- Outer skin of a tube heater's fixed half; 40 a year. It carries the other half as a door.
- Datum: tube axis, parting plane, mid-height.
- Inside: a hot casing, 200 wide, 111 deep, 312 mm high, cooled by air blown round it.
- End covers: 360 mm wide, reaching from 2 to 145 mm behind the parting plane, as the skin must; skirts ending at heights ±183.
- Lift arms behind, at 145 mm: M6 threads at ±77, heights 0 and ±155.
- Right side: hinge screws M5, 17 mm back, heights ±110 and ±146.
- Left side: latch keepers, M3, 20 mm back, heights ±122 and ±134. Door switch, M3, 17 mm back, heights −40 and −60; it senses a magnet through the front edge.
- Left hatch cover over probes: 100 × 192 mm, centred 80 mm back, M4 at 70 × 176.
- Fan: 92 mm, centred on the back, M4 at 82.5 pitch.
- Cables through the back: 16 mm glands at (143, −20) and (116, −28); 10 mm grommet at (30, −135).
- Jammed lift: 1,360 N.

The skin must stand heat, take spot-welded brackets and let a magnetic switch see through it. 304 sheet does all three; plain steel would screen the magnet. One 1 mm blank is cut by laser and bent four times into a tray 360 mm wide and 366 mm high, with 22 mm returns along the front.

Round the casing this leaves an air gap of 33 mm behind and 79 mm at each side. The fan blows in through nine slots of 68 × 5 mm in the back, too narrow for a finger.

Six M6 screws join the back to the lift arms. In a jam they press on the sheet with 1,360 / (6 × 6 × 1) = 38 MPa, which the holes in 1 mm bear easily. Their outer rows are 310 mm apart, which keeps the pull from the overhanging heater's weight small.

A jam at the tube is another matter: it tilts the heater, and each screw of one outer row then pulls at the sheet with 1,360 × 145 / (310 × 2) = 318 N. A flat 1 mm sheet gives way at about 2π × 210 × 1² / 4 = 330 N, and sooner near a free edge, so the sheet alone would have no reserve and could stay bent. A 20 × 20 × 3 mm angle of 304, 350 mm long, is therefore spot-welded inside along each outer row and drilled 6.6 mm for the screws. Carrying the pull to the sides, the angle sees 318 × 98 / 280 = 111 MPa, about half its yield strength. Under the heads of the outer screws the metal is now 4 mm thick, so M6 × 12 screws reach 8 mm into the arms. The angles stand 20 mm into the air gap behind the casing and leave 13 mm there; the air still gets out round the casing's sides.

The left side has an opening of 80 × 156 mm, which the hatch cover overlaps all round. Four 5.4 mm holes beside it take press-in nuts, because 1 mm of sheet is too thin for an M4 thread.

The part in FreeCAD (millimetres):

```python
"""Rear shell."""

import FreeCAD as App
import Part
from FreeCAD import Vector

UP = Vector(0, 0, 1)
RIGHT = Vector(1, 0, 0)
LEFT = Vector(-1, 0, 0)
FRONT = Vector(0, -1, 0)
SIDES = (-1, 1)
CLEAR = {3: 3.4, 4: 4.5, 5: 5.5, 6: 6.6, 8: 9}
CLINCH = {4: (5.4, 7.9), 5: (6.4, 8.7)}  # hole, body
CLINCH_HOLE = CLINCH[4][0]
SMALL_GROMMET_HOLE = 10
FAN_PITCH = 82.5
FAN_VENT = (68, 5, 8, 9)
FAN_HOLES = [(a * FAN_PITCH / 2, b * FAN_PITCH / 2) for a in SIDES for b in SIDES]
GLAND_HOLE = 16.5
CARRIAGE_HOLES = [(a * 77, b * 50) for a in SIDES for b in SIDES]
SENSOR_PITCH = 20
CHEEK_HOLES = (-155, 0, 155)
HEATER_W = 360
HEATER_D = 145
SHELL_H = 366
SHELL_T = 1
SHELL_RETURN = 22
FACE_Y = 2
SHELL_X = HEATER_W / 2
HATCH_Y = 80
HATCH_OPENING = (80, 156)
HATCH_PITCH = (70, 176)
FITTING_Z = 128  # height of the hinges, latches and shell brackets from the middle
GLANDS_AT = [(143, -20), (116, -28)]
HINGE_HOLE = 17
HINGE_PITCH = 36
KEEPER_HOLE = 20
KEEPER_PITCH = 12
HANDLE_PITCH = 100
DOOR_SWITCH_AT = (17, -HANDLE_PITCH / 2)
FAN_LEAD_AT = (30, -135)
BACK_ANGLE = (20, 3, 350)  # leg, thickness, length
BACK_ANGLE_HEEL = 12  # from the screws' middles, so that their heads clear the angle's root


def across(size, middle=0):
    return middle - size / 2, middle + size / 2


def spaced(pitch, count, middle=0):
    return [middle + pitch * (k - (count - 1) / 2) for k in range(count)]


def block(xs, ys, zs, r=0, axis=UP):
    """A box between limits, with the edges along one axis rounded."""
    box = Part.makeBox(xs[1] - xs[0], ys[1] - ys[0], zs[1] - zs[0], Vector(xs[0], ys[0], zs[0]))
    if not r:
        return box
    edges = [e for e in box.Edges if (e.Vertexes[1].Point - e.Vertexes[0].Point).cross(axis).Length < 1e-6]
    return box.makeFillet(r, edges)


def holes(d, depth, mouths, way):
    return [Part.makeCylinder(d / 2, depth, Vector(*p), way) for p in mouths]


def slot(length, width, z):
    """A round-ended slot through the back, along x."""
    r = width / 2
    x = length / 2 - r
    y = HEATER_D
    edges = [
        Part.LineSegment(Vector(-x, y, z - r), Vector(x, y, z - r)),
        Part.Arc(Vector(x, y, z - r), Vector(x + r, y, z), Vector(x, y, z + r)),
        Part.LineSegment(Vector(x, y, z + r), Vector(-x, y, z + r)),
        Part.Arc(Vector(-x, y, z + r), Vector(-x - r, y, z), Vector(-x, y, z - r)),
    ]
    face = Part.Face(Part.Wire([e.toShape() for e in edges]))
    return face.extrude(Vector(0, -SHELL_T, 0))


def vents(size):
    """Rows of air slots, too narrow for a finger."""
    length, width, pitch, count = size
    return [slot(length, width, z) for z in spaced(pitch, count)]


def fan_opening():
    return vents(FAN_VENT) + holes(CLEAR[4], SHELL_T, [(x, HEATER_D, z) for x, z in FAN_HOLES], FRONT)


def hinge_screws():
    """Holes in a shell's side, as y and z."""
    return [(HINGE_HOLE, z) for s in SIDES for z in across(HINGE_PITCH, s * FITTING_Z)]


def keeper_screws():
    return [(KEEPER_HOLE, z) for s in SIDES for z in across(KEEPER_PITCH, s * FITTING_Z)]


def door_switch_screws():
    return [(DOOR_SWITCH_AT[0], z) for z in across(SENSOR_PITCH, DOOR_SWITCH_AT[1])]


def cheek_screws():
    return [(x, z) for x, _ in CARRIAGE_HOLES[::2] for z in CHEEK_HOLES]


def hatch_screws(x):
    return [(x, y, z) for y in across(HATCH_PITCH[0], HATCH_Y) for z in across(HATCH_PITCH[1])]


def outer_shell():
    """Sheet folded square at an inside radius of one thickness."""
    t = SHELL_T
    zs = across(SHELL_H)
    outside = block(across(HEATER_W), (FACE_Y, HEATER_D), zs, 2 * t)
    inside = block(across(HEATER_W - 2 * t), (FACE_Y + t, HEATER_D - t), zs, t)
    mouth = block(across(HEATER_W - 2 * SHELL_RETURN), (FACE_Y - t, FACE_Y + 2 * t), zs)
    shell = outside.cut(inside).cut(mouth)
    return shell.cut(holes(CLEAR[5], t, [(SHELL_X, *p) for p in hinge_screws()], LEFT))


def back_angles():
    """Spot-welded inside the back along the outer rows of lift screws, with their heels away from mid-height."""
    leg, t, length = BACK_ANGLE
    xs = across(length)
    y = HEATER_D - SHELL_T
    angles = []
    for s in SIDES:
        heel = s * (CHEEK_HOLES[-1] + BACK_ANGLE_HEEL)
        bar = block(xs, (y - leg, y), sorted((heel, heel - s * leg)))
        angles.append(bar.cut(block(xs, (y - leg, y - t), sorted((heel - s * t, heel - s * leg)))))
    return angles


def make_rear_shell():
    cuts = holes(CLEAR[3], SHELL_T, [(-SHELL_X, *p) for p in keeper_screws() + door_switch_screws()], RIGHT)
    cuts += holes(CLEAR[6], SHELL_T + BACK_ANGLE[1], [(x, HEATER_D, z) for x, z in cheek_screws()], FRONT)
    for d, (x, z) in zip((GLAND_HOLE, GLAND_HOLE, SMALL_GROMMET_HOLE), (*GLANDS_AT, FAN_LEAD_AT)):
        cuts += holes(d, SHELL_T, [(x, HEATER_D, z)], FRONT)
    cuts += fan_opening()
    cuts.append(block((-SHELL_X, SHELL_T - SHELL_X), across(HATCH_OPENING[0], HATCH_Y), across(HATCH_OPENING[1]), 5, RIGHT))
    cuts += holes(CLINCH_HOLE, SHELL_T, hatch_screws(-SHELL_X), RIGHT)
    return outer_shell().fuse(back_angles()).cut(cuts).removeSplitter()


result = make_rear_shell()
Part.show(result)
```
